Two gear cases hang on either side of a walking toy, each held near its top. This piece ties their lower edges together so that they can't splay; the pull is about 1 N when one side carries the toy. Each case has an inner plate from 28.3 to 30.8 mm off the centre plane and an outer one from 36.2 to 38.7 mm. Both have notches 8 mm ahead of and behind the middle: 3.4 mm round seats, open downward through 2.95 mm mouths. The gearbox's floor lies 1.8 mm above the seats' axis, and the plates end 2.4 mm below it. A child pushes it in from below and pulls it out again. Yearly need: 200,000.

Only 1.8 mm is free above the axis, so the brace is flat: an X of two open triangles, 2.4 mm thick, with a 3 mm knot where they meet. The triangles keep the cases from shifting past each other as well as from splaying. One ABS moulding, parted through the pins, does it.

Four 3.3 mm pins snap through the 2.95 mm mouths. A solid pin would have to crush by 0.35 mm, so each has a 1 mm slit along it and closes as it passes. Beads on both sides of the inner plate, with 0.15 mm of play each, take the pull in either direction.

To snap into both plates would double the force for the child. The tips are therefore 2.9 mm and slip into the outer plates' notches freely.

CAD program (CadQuery, mm):

```python
"""Brace."""

import cadquery as cq

CASE_Y = 33.5
CASE_GAP = 5.4
PLATE_T = 2.5
BRACE_AT = (8, -12.3)
BRACE_D = 3.3
BRACE_TIP_D = 2.9
BRACE_EYE_W = 1
BRACE_KNOT_D = 3
PLATE_IN = CASE_GAP / 2
PLATE_OUT = PLATE_IN + PLATE_T

x, bar = BRACE_AT[0], CASE_Y - PLATE_OUT - 5.5
step, end = CASE_Y + PLATE_IN - 0.6, CASE_Y + PLATE_OUT
r, tip, inner, outer = BRACE_D / 2, BRACE_TIP_D / 2, CASE_Y - PLATE_OUT - 0.15, CASE_Y - PLATE_IN + 0.15

# two triangles, tip to tip
brace = (
    cq.Workplane("XY")
    .polyline([
        (0, 0), (2.2, 0), (2.2, 2.5), (x + 1.2, bar - 1), (x + 1.2, bar + 1.2), (0, bar + 1.2),
        (0, bar - 1.4), (x - 1.5, bar - 1.4), (0, 4.5),
    ])
    .close()
    .extrude(1.2, both=True)
    .mirror("YZ", union=True)
    .mirror("XZ", union=True)
)

# knot where they meet
knot = cq.Workplane("XY").cylinder(2 * BRACE_KNOT_D, BRACE_KNOT_D / 2).rotate((0, 0, 0), (0, 1, 0), 90)
brace = brace.union(knot)

# pins snap into the inner plate, which a bead on each side holds; their tips only lie in the outer plate's notches
pins = (
    cq.Workplane("XY")
    .polyline([
        (0, bar - 2), (r, bar - 2), (r, inner - 1.2), (r + 0.4, inner - 0.6), (r + 0.4, inner), (r, inner), (r, outer), (r + 0.4, outer),
        (r + 0.4, outer + 0.6), (r, outer + 1.2), (r, step), (tip, step + 0.4), (tip, end - 0.4), (tip - 0.4, end), (0, end),
    ])
    .close()
    .revolve(360, (0, 0, 0), (0, 1, 0))
    .mirror("XZ", union=True)
)
for hand in (-1, 1):
    brace = brace.union(pins.translate((hand * x, 0, 0)))

# an eye lets each pin squeeze through its notch
root, bridge = bar + 1.2, end - 1.2
eyes = (
    cq.Workplane("XY")
    .rarray(2 * x, root + bridge, 2, 2)
    .slot2D(bridge - root, BRACE_EYE_W, 90)
    .extrude(BRACE_D, both=True)
)

result = brace.cut(eyes)
```
